This plate carries the rails and belt drive of a glue robot's sliding table; 300 a year. Datum: belt loop's middle, on the plate's top; x rearward, y left.

The base is open from x -299 to 226, and 424 wide about y 7. Ledges support the plate, M4 at x -254, -109, 36, 181 and y 7 ± 205; thin sheet is later bonded over these points.

Below (195, 0) hangs a NEMA 23 motor: pilot 38.1, M4 on a 47.14 square. On top lies a channel with a 3 mm floor. The rails and the end bar are screwed down through it; the rest stands on the plate, in the channel's windows:
- two rails, M3 every 40 from x -200 to 200, y -27.5 and 41.5
- idler, M4 (-204, ±13.5), 8 mm relief (-195, 0)
- its anchor, M3 (-221, ±11)
- sensor, M3 (113, 20), (106.5, 20), 8 mm lead hole (139, 20)
- stops, M3 (±213.4, 29 and 55)
- end bar, M4 (-286.7, -18 and 32)

Moving mass is 9.4 kg, belt pull 125 N.

Everything here is a hole in one flat face, so I cut the outline by laser from 6.35 mm 6061 plate and drill the holes in a jig. The motor's pilot is the exception. It centres the shaft, so it is bored on the mill, 0.1 mm over the motor's 38.1.

The thickness gives an M3 screw 2.1 diameters of thread and an M4 screw 1.6, so no nuts are needed under the plate. The ledge holes are countersunk, because sheet is bonded over them. The outline is 0.6 mm smaller than the opening each way.

The plate spans 410 mm between its ledge screws. If its whole length shares the 92 N of the moving mass, it sags 92 x 410³ / (48 x 69,000 x 11,200) = 0.17 mm. Near the ends of the travel less of the plate shares the load and it sags more. I accept that, since the sag returns with the same load.

The part in OpenSCAD (millimetres):

```openscad
// Bed plate. z = 0 is the rails' seat, 3 mm above the plate's top; x and y are as in the brief.

$fn = 96;
eps = 0.01;

PLATE = 6.35;
BASE_W = 464;
BASE_D = 525;
SIDE_W = 20;
LEDGE_W = 14;
INNER_W = BASE_W - 2 * SIDE_W;
LEDGE_X = INNER_W / 2 - LEDGE_W / 2;
LEDGE_Y = [45, 190, 335, 480];  // ledge screws, from the middle and from the base's front

// Y axis
TRAVEL = [-150, 150];
CENTRES = 390;
MIDDLE = 7;
RAILS = [-27.5, 41.5];
RAIL_L = 440;
CARRIAGE_L = 104;
STOP_Y = 42;

FLOOR = -3;
RAIL_PITCH = 40;
MOTOR_PITCH = 47.14;
MOTOR_PILOT = 38.1;
SLED_SCREWS = [[-9, -13.5], [-9, 13.5]];
ANCHOR_X = -26;
ANCHOR_PITCH = 22;
END_STOP_L = 15.875;
END_STOP_PITCH = 26;
END_STOP_SCREW_X = 3.5;
BUFFER_L = 6;
OVERRUN = 1;
SENSOR_Y = 20;
SENSOR_BACK = 28;
SENSOR_SCREWS = [-9, -15.5];
GROMMET_D = 8;
NEEDLE_Y = 299;
Y_FRONT = 6;
Y_BAR = 12.7;
Y_BAR_PITCH = 50;
BOTH = [-1, 1];

LEDGE_D = 4.5;                  // clearance for M4
LEDGE_SINK = 2.24 * 4 + 0.1;    // countersunk for ISO 10642

end = CENTRES / 2;
sensor_x = TRAVEL[1] - SENSOR_BACK;
LEAD_X = sensor_x + 17;
reach = CARRIAGE_L / 2 + OVERRUN + BUFFER_L + END_STOP_L / 2;
stop_x = [TRAVEL[0] - reach, TRAVEL[1] + reach];
rail_count = floor(RAIL_L / RAIL_PITCH);
Y_BAR_X = Y_FRONT - NEEDLE_Y + Y_BAR / 2;

rail_spots = [for (y = RAILS, k = [0 : rail_count - 1])
    [(k - (rail_count - 1) / 2) * RAIL_PITCH, y]];
ledge_spots = [for (s = BOTH, y = LEDGE_Y) [y - NEEDLE_Y, MIDDLE + s * LEDGE_X]];

module holes(spots, d) {
    for (spot = spots) translate(spot) circle(d = d);
}

module outline() {
    r = 2;
    translate([BASE_D / 2 - NEEDLE_Y, MIDDLE])
        offset(r = r)
            square([BASE_D - 0.6 - 2 * r, INNER_W - 0.6 - 2 * r], center = true);
}

// The holes that motor, tensioner, home sensor and end stops need in the floor of an axis.
module drive_holes() {
    holes([[end, 0]], MOTOR_PILOT + 0.1);  // NEMA 23
    holes([for (i = BOTH, j = BOTH) [end + i * MOTOR_PITCH / 2, j * MOTOR_PITCH / 2]], 4);
    holes([for (p = SLED_SCREWS) [p[0] - end, p[1]]], 4);
    holes([[-end, 0]], 8);  // axle relief
    holes([for (s = BOTH) [ANCHOR_X - end, s * ANCHOR_PITCH / 2]], 3);
    holes([for (x = SENSOR_SCREWS) [sensor_x + x, SENSOR_Y]], 3);
    holes([[LEAD_X, SENSOR_Y]], GROMMET_D);
    holes([for (x = stop_x, s = BOTH)
        [x - sign(x) * END_STOP_SCREW_X, STOP_Y + s * END_STOP_PITCH / 2]], 3);
}

module countersink(d, sink) {
    depth = (sink - d) / 2;
    translate([0, 0, -depth])
        cylinder(h = depth + eps, r1 = d / 2, r2 = sink / 2 + eps);
}

difference() {
    translate([0, 0, FLOOR - PLATE])
        linear_extrude(height = PLATE)
            difference() {
                outline();
                drive_holes();
                holes(rail_spots, 3);
                holes([for (s = BOTH) [Y_BAR_X, MIDDLE + s * Y_BAR_PITCH / 2]], 4);  // end bar
                holes(ledge_spots, LEDGE_D);
            }
    for (spot = ledge_spots)
        translate([spot[0], spot[1], FLOOR])
            countersink(LEDGE_D, LEDGE_SINK);
}
```
